Behind the driver's head, a single-seater has a tall air intake. On our 1/8 scale model it is only for looks, and no air has to go through it. Please shape it as a piece separate from the body shell.

It stands on a flat pad on the shell, about 27 mm wide and 61 mm long. Measured from the pad's front edge, the shell's fin begins 54.6 mm back and must stay clear. The car's case leaves 40 mm above the pad.

At 80 km/h the air pushes on it with about 0.2 N. It is also the highest point of the car, so it takes the first knock in a roll. It has to match the painted shell, keep its colour when scratched, and weigh next to nothing. We need 800 a year.

Paint that survives scratches has to be on the inside of a clear skin. That points to polycarbonate, vacuum formed, trimmed level and painted inside. The skin is about 1.1 mm thick, and springs back from knocks that would crack a harder plastic.

The airbox is a hollow hood, open underneath, 21 mm high. At its foot it is about 27 mm wide and 51 mm long. It starts 2 mm behind the pad's front edge and ends 1.6 mm short of the fin.

All its walls lean in by about 3 degrees, so that it comes off the form. The long upper edges are rounded by 4.5 to 5 mm and the ends by 3 mm, because the sheet thins over sharp corners.

It is glued to the pad along its lower edge. That is ample for 0.2 N of air, but a hard roll may knock it off.

The model, in FreeCAD:

```python
"""Airbox. y runs rearward from the car's front axle and z up from the road: the pad's front edge is at y = 175, its top at z = 98.7."""

import math
import FreeCAD as App
import Part
from FreeCAD import Vector

SKIN, THINNING, CORNERS = 1.1, 0.87, 1.5  # the sheet thins on end walls and over outside corners
PAD_Z = 98.7


def bezier(poles):
    curve = Part.BezierCurve()
    curve.setPoles(poles)
    return curve.toShape()


def hood(rows, t=0.0, lean=3, foot=PAD_Z, front=0, back=0, rake=0.05):
    """A drafted body, t inside its skin, through rows (y, half width, top, shoulder width, shoulder height). front, back: the radii round its ends."""
    slope, rings = math.tan(math.radians(lean)), []
    for k, (y, w, top, rx, rz) in enumerate(rows):
        end = (k == len(rows) - 1) - (k == 0)
        before, after = rows[max(k - 1, 0)], rows[min(k + 1, len(rows) - 1)]

        def wall(i):
            return t * math.hypot(1, 0 if end else (after[i] - before[i]) / (after[0] - before[0]))

        w, top, rx, rz = w - wall(1), top - wall(2), rx - t, rz - t
        base = w + slope * (top - rz - foot)

        def at(x, z):
            return Vector(x, y + end * (rake * (top - z) - t * THINNING), z)

        def shoulder(s):
            a, b, corner = at(s * w, top - rz), at(s * (w - rx), top), at(s * (w - slope * rz), top)
            return [a, a + (corner - a) * 0.55, b + (corner - b) * 0.55, b]

        right, left = shoulder(1), shoulder(-1)[::-1]
        rings.append(Part.Wire([
            Part.makeLine(at(base, foot), right[0]),
            bezier(right),
            Part.makeLine(right[-1], left[0]),
            bezier(left),
            Part.makeLine(left[-1], at(-base, foot)),
            Part.makeLine(at(-base, foot), at(base, foot)),
        ]))
    body = Part.makeLoft(rings, True, True)
    for pick, r in ((min, front), (max, back)):
        if r:
            face = pick(body.Faces, key=lambda f: f.CenterOfMass.y)
            edges = sorted(face.Edges, key=lambda e: e.CenterOfMass.z)[1:]  # all but the foot
            body = body.makeFillet(r - t * CORNERS, edges)
    return body


AIRBOX_ROWS = [(178, 11.5, 118, 4.5, 4.5), (186, 12.5, 119.5, 5, 5), (218, 12.5, 120, 5, 5), (227, 10.5, 118.5, 4.5, 4.5)]


def airbox_form(t, foot):
    return hood(AIRBOX_ROWS, t, foot=foot, front=3, back=3)


# both forms reach below the pad's top; the outer one is trimmed flat there
below_pad = Part.makeBox(40, 60, 2, Vector(-20, 175, PAD_Z - 2))
outer = airbox_form(0, PAD_Z - 1).cut(below_pad)
result = outer.cut(airbox_form(SKIN, PAD_Z - 1))
Part.show(result)
```
